The legs of a folding stool are held apart by a brace of two links that meet at a knee. This is the outer link at the right-hand end. It turns on a 7.5 mm rivet at the leg and on a 6 mm rivet at the knee, 116.2 mm away. The other link is 2 mm thick and lies 1.6 mm inboard of it. When the brace is open, this link must stop the knee 1.5 mm below the straight line between the two leg pivots. For that, the other link offers a flat on its upper edge, 19 to 24 mm beyond the knee and 10 mm above this link's centre line. Upwards the knee must fold freely. A heavy user pulls the brace with up to 1,070 N. Plan for 50,000 a year, used in damp rooms.

Link and stop can be one strip of steel. The bar is 14 mm wide and 2.5 mm thick, and runs on 26 mm past the knee to reach the other link's flat. There its upper edge is bent inward into a tab, with its underside 10 mm above the centre line. The tab comes down on the flat as the brace opens and lifts off as it folds.

The tab is 9 mm wide over the bend. It crosses the 1.6 mm gap and the whole 2 mm link, with 2.9 mm to spare.

S235 takes the 2 mm inside bend radius. At the leg's 7.7 mm hole, direct pull is 1,070 / (6.3 × 2.5) = 68 MPa. Links lying side by side also bend, which a load test must cover. A progressive die pierces, notches and bends it; tumbling and black paint finish it.

The model, in FreeCAD:

```python
"""Right stop link. Runs on past the knee, where its tab lands on the plain link."""

import FreeCAD as App
import Part
from FreeCAD import Vector
from math import cos, hypot, radians, sin

LEAN, SPLAY = 20, 4  # a leg's angles, going down: away from the opposite leg, and toward the stool's end
LEG_Y = 78  # middle of a leg's top
BRACE_AT = 112
LINK_W = 14
STOP_T = 2.5
TAB_FROM, TAB_TO, TAB_UNDER = -4, 26, 10  # along and up from the knee
TAB_W, TAB_R = 9, 2
KNEE_DROP = 1.5  # past centre: a push on the legs presses the tab on its stop; against a pull, friction from disc springs under the knee rivet's head holds it there
PIVOT_D = 6
BRACE_D = 7.5
PLAY = 0.2
BRACE_Y = -LEG_Y - BRACE_AT * cos(radians(SPLAY)) * sin(radians(LEAN))
LINK_L = hypot(BRACE_Y, KNEE_DROP)


def line(a, b):
    return Part.LineSegment(a, b).toShape()


def arc(a, b, c):
    return Part.Arc(a, b, c).toShape()


diagonal = sin(radians(45))

end, corner = LINK_L + TAB_TO, 2 * STOP_T
p1 = Vector(0, 0, -LINK_W / 2)
p2 = Vector(0, end - corner, -LINK_W / 2)
p3 = Vector(0, end, corner - LINK_W / 2)
p4 = Vector(0, end, LINK_W / 2)
p5 = Vector(0, 0, LINK_W / 2)
corner_mid = Vector(0, end - corner + corner * diagonal, corner - LINK_W / 2 - corner * diagonal)
outline = Part.Wire([
    line(p1, p2),
    arc(p2, corner_mid, p3),
    line(p3, p4),
    line(p4, p5),
    arc(p5, Vector(0, -LINK_W / 2, 0), p1),
])
bar = Part.Face(outline).extrude(Vector(STOP_T, 0, 0))
for y, d in ((0, BRACE_D), (LINK_L, PIVOT_D)):
    bar = bar.cut(Part.makeCylinder((d + PLAY) / 2, STOP_T + 2, Vector(-1, y, 0), Vector(1, 0, 0)))

tip, top = STOP_T - TAB_W, TAB_UNDER + STOP_T
bend = TAB_R + STOP_T
q1 = Vector(0, end, LINK_W / 2)
q2 = Vector(STOP_T, end, LINK_W / 2)
q3 = Vector(STOP_T, end, top - bend)
q4 = Vector(-TAB_R, end, top)
q5 = Vector(tip, end, top)
q6 = Vector(tip, end, TAB_UNDER)
q7 = Vector(-TAB_R, end, TAB_UNDER)
q8 = Vector(0, end, TAB_UNDER - TAB_R)
bend_centre = Vector(-TAB_R, end, top - bend)
bend_dir = Vector(diagonal, 0, diagonal)
profile = Part.Wire([
    line(q1, q2),
    line(q2, q3),
    arc(q3, bend_centre + bend_dir * bend, q4),
    line(q4, q5),
    line(q5, q6),
    line(q6, q7),
    arc(q7, bend_centre + bend_dir * TAB_R, q8),
    line(q8, q1),
])
tab = Part.Face(profile).extrude(Vector(0, TAB_FROM - TAB_TO, 0))
tip_corners = [
    e for e in tab.Edges
    if all(abs(v.X - tip) < 1e-6 for v in e.Vertexes)
    and abs(e.Vertexes[0].Z - e.Vertexes[-1].Z) > 1e-6
]
tab = tab.makeFillet(TAB_R, tip_corners)

result = bar.fuse(tab).removeSplitter()
Part.show(result)
```
